- Closes a floor robot's water tank and holds it under the chassis; the tank slides in from behind, by hand.
- Datum: robot's centre on the floor; y forward, z up.
- Tank tray: rim z 17.5, with a weld ridge 0.4 high on it and on the drip shafts; walls 2 thick, x ±128, radius 164, front y -47.5, floor z 5.9; notched behind y -134 for x ±16.
- Chassis underside: z 20, with grooves at x ±24, 3 wide, 1.4 deep, and a catch window, x ±7, rear edge y -160.
- Rails: shelves at z 17.85 from x ±128.8, walls at ±132.8, rear ends y -95.
- Soft port lips, 6.4 across, reaching down to z 19.5: suction (-117, -86); drips (±93, -86), above shafts in the tray.
- Hall sensor above (-105, -78) detects an 8 × 1 magnet.
- Mop cloth, 5 thick, under the tray and across its notch, back to radius 164.
- Filled by hand, out of the robot. A silicone plug shuts the filler: cap 1.4 thick, radius 9.6, with a tab reaching 16 to the right of its centre, and a 0.8 hole that lets air in.
- 100,000 a year.

Only 2.5 mm remain between tray and chassis, so the lid is a 2 mm ABS plate that carries every connection. It is moulded, with a lip below that centres it in the tray for welding.

Its sides stand out by 4 mm and run on the rails. Two ribs, 2.4 mm wide and 110 long, keep it straight in the grooves, and stops meet the rails' rear ends.

Dragged over the plate, the port lips would wear. They pass in channels 0.6 mm deep, which slope up to the full surface from 7 to 4 mm ahead of each port. There the plate presses the lips by 0.35 mm. A tube under the suction port reaches 0.8 mm above the tank's floor as the lid is laid on, and some 0.4 mm once the weld has melted the tray's ridge.

The latch is a tongue in the notch, 26 mm from root to barb. Freeing it takes 1.4 mm: a strain of 1.5 × 2 × 1.4/26² = 0.6 %, safe for ABS. A thumb ledge hangs behind it.

The magnet has a dry pocket on top, and a 14 mm hole at (70, -110) takes water.

The model, in CadQuery:

```python
"""Tank lid."""

import math
import cadquery as cq

SIDES = (1, -1)  # right, left
DRAFT = 0.6


def pairs(*spots):
    """Each spot on the right, then on the left."""
    return [(side * x, y) for x, y in spots for side in SIDES]


def polar(radius, angle, centre=(0, 0)):
    return centre[0] + radius * math.cos(math.radians(angle)), centre[1] + radius * math.sin(math.radians(angle))


FLOOR_Z = 20
TANK_R, TANK_HALF, TANK_FRONT, TANK_Z, TANK_SEAM, TANK_WALL, TANK_FLANGE = 164, 128, -47.5, 3.9, 17.9, 2, 4
GUIDE_X, GUIDE, GUIDE_END, PORT_RELIEF = 24, (2.4, 1.2), -158, 0.6
TANK_CORNER, TANK_NOTCH, TANK_LATCH_Y, FILLER_AT, FILLER_R = 6, (16, -134), -160, (70, -110), 7
TANK_BARB = 1.4
THUMB_Y = -171
THUMB_Z = 6
PLUG_TAB = 13
PORT_Y = -86  # the ports stand in one row between the rails, which hold the tank against their lips
SUCTION_PORT = (-117, PORT_Y)
DRIP_PORTS = pairs((93, PORT_Y))
TANK_MAGNET_SEAT = (8.1, 1.2, 0.8)  # bore, depth and the boss below it: a dry pocket in the top of the tank's lid
RAIL_Y = -74
RAIL_LENGTH = 42
TANK_HALL = (-105, -78)


def block(x0, x1, y0, y1, z0, z1):
    return cq.Workplane().box(x1 - x0, y1 - y0, z1 - z0, centered=False).translate((x0, y0, z0))


def disc(radius, start, end, *spots):
    return cq.Workplane(origin=(0, 0, start)).pushPoints(spots).circle(radius).extrude(end - start)


def across(points, x0, x1):
    """A polygon of points (y, z), extruded along x."""
    return cq.Workplane("YZ", origin=(x0, 0, 0)).polyline(points).close().extrude(x1 - x0)


def lobe(r0, r1, length, start, end, at):
    """Two circles and the tangents between them."""
    spread = math.degrees(math.acos((r0 - r1) / length))
    tip = (length, 0)
    return (
        cq.Workplane(origin=(*at, start))
        .moveTo(*polar(r1, -spread, tip))
        .threePointArc(polar(r1, 0, tip), polar(r1, spread, tip))
        .lineTo(*polar(r0, spread))
        .threePointArc(polar(r0, 180), polar(r0, -spread))
        .close()
        .extrude(end - start)
    )


def tank_plan(start, end, inset=0, flange=0):
    half = TANK_HALF - inset + flange
    body = block(-half, half, -190, TANK_FRONT - inset, start, end).edges("|Z").fillet(TANK_CORNER - inset)
    notch = (
        block(-TANK_NOTCH[0] - inset, TANK_NOTCH[0] + inset, -190, TANK_NOTCH[1] + inset, start, end)
        .edges("|Z")
        .fillet(2 + inset)
    )
    return disc(TANK_R - inset, start, end, (0, 0)).intersect(body).cut(notch)


def thumb_slice():
    bottom = THUMB_Z - 1
    narrow = 10 - (TANK_SEAM - bottom) * math.tan(math.radians(DRAFT))
    return (
        cq.Workplane("XZ", origin=(0, TANK_LATCH_Y, 0))
        .polyline([(-10, TANK_SEAM), (-narrow, bottom), (narrow, bottom), (10, TANK_SEAM)])
        .close()
        .extrude(TANK_LATCH_Y - THUMB_Y + 2)
    )


top = TANK_SEAM + TANK_WALL
part = tank_plan(TANK_SEAM, top, flange=TANK_FLANGE)
lip = tank_plan(TANK_SEAM - 1.8, TANK_SEAM, TANK_WALL + 0.1).cut(
    tank_plan(TANK_SEAM - 1.8, TANK_SEAM, TANK_WALL + 1.3)
)
part = part.union(lip)

# Two long ribs run in the chassis' floor and keep the tank from jamming askew
half = GUIDE[0] / 2
guide = (
    cq.Workplane(origin=(0, 0, top))
    .polyline([(-half, GUIDE_END), (half, GUIDE_END), (half, TANK_FRONT - 6), (0.4, TANK_FRONT - 1),
               (-0.4, TANK_FRONT - 1), (-half, TANK_FRONT - 6)])
    .close()
    .extrude(GUIDE[1])
)
for x, y in pairs((GUIDE_X, 0)):
    part = part.union(guide.translate((x, y, 0)))

# The ports' lips pass freely in channels, and ride up to seal in the last 7 mm
for x, y in (SUCTION_PORT, *DRIP_PORTS):
    channel = [(y + 4, top), (y + 7, top - PORT_RELIEF), (TANK_FRONT, top - PORT_RELIEF), (TANK_FRONT, top)]
    part = part.cut(across(channel, x - 4.5, x + 4.5))

# Stops behind the rails
for x, y in pairs((TANK_HALF + TANK_FLANGE, RAIL_Y - RAIL_LENGTH / 2 - 2.1)):
    part = part.union(block(x - 4, x + 4, y - 2, y + 2, TANK_SEAM, top))

# Latch: a tongue whose barb springs up into the chassis' floor; a thumb frees it with 5 N on the ledge, which stops on the cloth
back = TANK_LATCH_Y - 4
tongue = block(-10, 10, back, TANK_NOTCH[1] + 1, TANK_SEAM, top)
barb = across([(TANK_LATCH_Y, top), (TANK_LATCH_Y + 5, top), (TANK_LATCH_Y + 0.8, FLOOR_Z + TANK_BARB),
               (TANK_LATCH_Y, FLOOR_Z + TANK_BARB)], -6, 6)
ledge = across([(back + 2, TANK_SEAM), (back + 1.8, THUMB_Z), (THUMB_Y, THUMB_Z), (THUMB_Y, THUMB_Z + 1.8),
                (back - 0.2, THUMB_Z + 1.8), (back, TANK_SEAM)], -12, 12).intersect(thumb_slice())
part = part.union(tongue).union(barb).union(ledge)

spout_length = TANK_SEAM - (TANK_Z + TANK_WALL + 0.8)
spout = cq.Solid.makeCone(
    2.4,
    2.4 - spout_length * math.tan(math.radians(DRAFT)),
    spout_length,
    cq.Vector(*SUCTION_PORT, TANK_SEAM),
    cq.Vector(0, 0, -1),
)
part = part.union(cq.Workplane(obj=spout))
part = part.cut(disc(1, TANK_Z, top, SUCTION_PORT, *DRIP_PORTS))

seat, depth, boss_height = TANK_MAGNET_SEAT
part = part.union(disc(seat / 2 + 1.6, TANK_SEAM - boss_height, TANK_SEAM, TANK_HALL))
part = part.cut(disc(seat / 2, top - depth, top, TANK_HALL))

part = part.union(lobe(FILLER_R + 4.6, 5.6, PLUG_TAB + 4, TANK_SEAM - 2.5, TANK_SEAM, FILLER_AT))
part = part.cut(lobe(FILLER_R + 3, 4, PLUG_TAB + 4, top - 1.6, top, FILLER_AT))
part = part.cut(disc(FILLER_R, TANK_Z, top, FILLER_AT))

result = part
```
